This carries a servo motor's optical encoder on a bracket that reaches 95 °C; the circuit board should stay under 75. 6,000 a year.

z = 0 is the bracket's face, z rearward, y up, angles from x.

- Bracket: 74 spigot 2.5 high, O-ring; M3 at radius 44.5, 51° and every 90° on; 2 mm dowel, 3 proud, at radius 42, 24°.
- Cover: seats at z 5.5 on a 74 bore 2.8 deep, O-ring; its M3 screws pass through at 39° and every 90° on.
- Board: front at z 21; M3 at radius 28, 0° and every 120°; locating holes 2.5 at (0, -28), 2.7 at (0, 28).
- Lamp, 5 mm with 5.8 rim, at (0, -19), rim from z 4.5; two wires pass at (15, -27).
- Glass grating 9 × 8 × 1 over the lamp, front at z 14.7; the disc, 46 across, turns at z 16.5.
- Shaft: 18.

IP65 outside.

Aluminium would lead the bracket's heat straight to the board. PPS-GF40 conducts little, keeps its size when warm and can be moulded with every post and nest in place. Only the front face and its register are turned afterwards, true to the grating.

The base is eight-sided and 5.5 thick at its rim; inside the register 2.7 of floor is left. The register alone centres it on the bracket. The dowel stands in a slot of 2.05 × 2.5 that points at the axis, so it sets the angle and can't fight the register. The cover's register has 0.2 of play, since it centres nothing optical.

Three posts with hot-set thread inserts lift the board to z 21. Pegs of 2.45 enter its two holes: the tight one is next to the optics, the looser one sets the angle. One boss holds the lamp and, in a nest 0.6 deep, the grating. Pegs and nest come from the same half of the mould, so they stay aligned.

The part in build123d (millimetres):

```python
"""Encoder base."""

import math
from build123d import *

CLEARANCE = {3: 3.4, 4: 4.5, 5: 5.5}
DRAFT = 1.5
PLASTIC_DRAFT = 1
LEAST_DRAFT = 0.5
LEAD_IN = 0.5
REGISTER_PLAY, COVER_PLAY = 0.01, 0.2  # come off a spigot's diameter: the only one on this part is the cover's, which is moulded and takes the second
DOWEL_D = 2
DOWEL_PLAY = 0.05
RECESS_WIDE = 2.1
RECESS_DEEP = 1.15
GLUE = 0.05
NECK_D = 18
BASE_AT = 132.5
COVER_AT = 138
OCTAGON_AF, OCTAGON_D = 82, 99
BASE_T = COVER_AT - BASE_AT
REGISTER_D, REGISTER_H, REGISTER_DEEP, REGISTER_WALL = 74, 2.5, 2.8, 3
EAR_R = 44.5
EAR_SKEW = 6
BASE_SCREW_BORE, BASE_SCREW_SEAT, BASE_DOWEL_R, BASE_DOWEL_ANGLE = 6, 2.2, 42, 24
DOWEL_SLOT_L = 2.5  # it points at the axis: the register alone centres the base, and the dowel only clocks it
EAR_CORES = ((-13.5, 43.3, 4.2), (0, 44, 3.4), (13.5, 43.3, 4.2))  # lightening holes by each corner: angle, radius, diameter; the base has only the first and the last, and the last is 1.2 smaller, to leave a wall beside the screw's head
DISC_AT = 149
BOARD_AT = 153.5
TRACK_R = 19
GRATING, GRATING_GAP = (9, 8, 1), 0.8  # the gap outlasts 0.4 of summed tolerances and 0.1 of warm growth
GRATING_AT = DISC_AT - GRATING_GAP - GRATING[2]
NEST_DEEP, NEST_WALL = 0.6, 1.3  # the grating's nest and the board's pegs come from one half of the mould
LAMP_D = 5
LAMP_RIM_D = 5.8
POST_R = 28
POST_D = 7.6
INSERT_D = 4
INSERT_L = 5
PILLAR_D = 4.2
PEG_D = 2.45
PEG_H = 2.5
LAMP_WAY = (15, -27)
LAMP_WIRE_HOLE = 4


def polar(radius, angle):
    return radius * math.cos(math.radians(angle)), radius * math.sin(math.radians(angle))


COVER_SCREWS = [polar(EAR_R, 45 - EAR_SKEW + 90 * k) for k in range(4)]
BASE_SCREWS = [polar(EAR_R, 45 + EAR_SKEW + 90 * k) for k in range(4)]
POSTS = [polar(POST_R, 120 * k) for k in range(3)]
PEGS = [(0, -POST_R), (0, POST_R)]
BASE_DOWEL = polar(BASE_DOWEL_R, BASE_DOWEL_ANGLE)
BOTTOM = (Align.CENTER, Align.CENTER, Align.MIN)


def lean(height, angle=DRAFT):
    return height * math.tan(math.radians(angle))


def turned(profile):
    """A solid of revolution about z from (radius, z) corners."""
    with BuildPart() as solid:
        with BuildSketch(Plane.XZ):
            with BuildLine():
                Polyline(profile, close=True)
            make_face()
        revolve(axis=Axis.Z)
    return solid.part


def ring(inner_d, outer_d, start, end):
    return turned([(inner_d / 2, start), (outer_d / 2, start), (outer_d / 2, end), (inner_d / 2, end)])


def octagon_outline():
    with BuildSketch() as outline:
        Rectangle(OCTAGON_AF, OCTAGON_AF)
        Rectangle(OCTAGON_D - 1, OCTAGON_D - 1, rotation=45, mode=Mode.INTERSECT)
        fillet(outline.vertices(), 2)
    return outline.sketch


def register_bore(d, depth):
    """Corners of a bore for a spigot, with the O-ring's recess at its mouth on z = 0."""
    r = d / 2
    return [(r + RECESS_WIDE, 0), (r + RECESS_WIDE, RECESS_DEEP), (r, RECESS_DEEP), (r, depth)]


def spigot(d, root, tip, play=REGISTER_PLAY):
    """Corners of a spigot from its root to its chamfered tip."""
    r, way = (d - play) / 2, math.copysign(LEAD_IN, tip - root)
    return [(r, root), (r, tip - way), (r - LEAD_IN, tip)]


def base_features():
    """On the floor of the base: three posts and two pegged pillars for the board, and the lamp's boss with the grating's nest."""
    high, seat = BOARD_AT - COVER_AT, GRATING_AT - BASE_AT
    with BuildPart() as features:
        with Locations([(x, y, BASE_T) for x, y in POSTS]):
            Cone(POST_D / 2, POST_D / 2 - lean(high, PLASTIC_DRAFT), high, align=BOTTOM)
        with Locations([(x, y, BASE_T) for x, y in PEGS]):
            add(turned([(0, 0), (PILLAR_D / 2, 0), (PILLAR_D / 2 - lean(high, PLASTIC_DRAFT), high), (PEG_D / 2, high), (PEG_D / 2, high + PEG_H - 0.8), (PEG_D / 2 - 0.4, high + PEG_H), (0, high + PEG_H)]))
        with BuildSketch(Plane.XY.offset(BASE_T)):
            with Locations((0, -TRACK_R)):
                RectangleRounded(GRATING[0] + 2 * NEST_WALL, GRATING[1] + 2 * NEST_WALL, NEST_WALL)
        extrude(amount=seat + NEST_DEEP - BASE_T, taper=PLASTIC_DRAFT)
        with Locations((0, -TRACK_R, seat)):
            Box(GRATING[0] + GLUE, GRATING[1] + GLUE, NEST_DEEP, align=BOTTOM, mode=Mode.SUBTRACT)
    return features.part


def base_blank():
    """The base without its turned bore and its holes."""
    dish, top = REGISTER_D / 2 - REGISTER_WALL, BASE_T + REGISTER_H
    with BuildPart() as blank:
        extrude(octagon_outline(), amount=BASE_T, taper=DRAFT)
        add(turned([(dish, BASE_T), *spigot(REGISTER_D, BASE_T, top, COVER_PLAY), (dish + lean(REGISTER_H, 10), top)]))
        add(base_features())
    return blank.part


def cored(d, root, tip):
    """A moulded hole that has the diameter d at its tip."""
    return turned([(0, root), (d / 2 + lean(abs(tip - root), LEAST_DRAFT), root), (d / 2, tip), (0, tip)])


def base_front_holes():
    """For the shaft, the LED and its wires, and under the inserts."""
    with BuildPart() as holes:
        add(cored(NECK_D + 2, 0, BASE_T))
        with Locations(LAMP_WAY):
            add(cored(LAMP_WIRE_HOLE, 0, BASE_T))
        with Locations((0, -TRACK_R)):
            add([cored(LAMP_RIM_D + 0.2, 0, BASE_T), cored(LAMP_D + GLUE, BASE_T, GRATING_AT - BASE_AT)])
        with Locations(POSTS):
            add(cored(CLEARANCE[3], 0, BOARD_AT - BASE_AT - INSERT_L - 1))
    return holes.part


def base_rear_holes(start=0):
    """For the inserts, the screws and the dowel, and those that lighten the corners."""
    top = BOARD_AT - BASE_AT
    with BuildPart() as holes:
        with Locations(POSTS):
            add(ring(0, INSERT_D, top - INSERT_L - 1, top))
        with Locations(COVER_SCREWS + BASE_SCREWS):
            add(cored(CLEARANCE[3], BASE_T, start))
        with Locations(BASE_SCREWS):
            add(cored(BASE_SCREW_BORE, BASE_T, BASE_SCREW_SEAT))
        with BuildSketch(Plane.XY.offset(start)):
            with Locations(BASE_DOWEL):
                SlotOverall(DOWEL_SLOT_L, DOWEL_D + DOWEL_PLAY, rotation=BASE_DOWEL_ANGLE)
        extrude(amount=BASE_T - start)
        for angle, radius, d in EAR_CORES[::2]:
            with PolarLocations(radius, 4, start_angle=45 + angle):
                add(cored(d - 1.2 * (angle > 0), BASE_T, BASE_SCREW_SEAT))
    return holes.part


with BuildPart() as base:
    add(base_blank())
    add(turned([(0, 0), *register_bore(REGISTER_D, REGISTER_DEEP), (0, REGISTER_DEEP)]), mode=Mode.SUBTRACT)
    add([base_front_holes(), base_rear_holes()], mode=Mode.SUBTRACT)

result = base.part
```
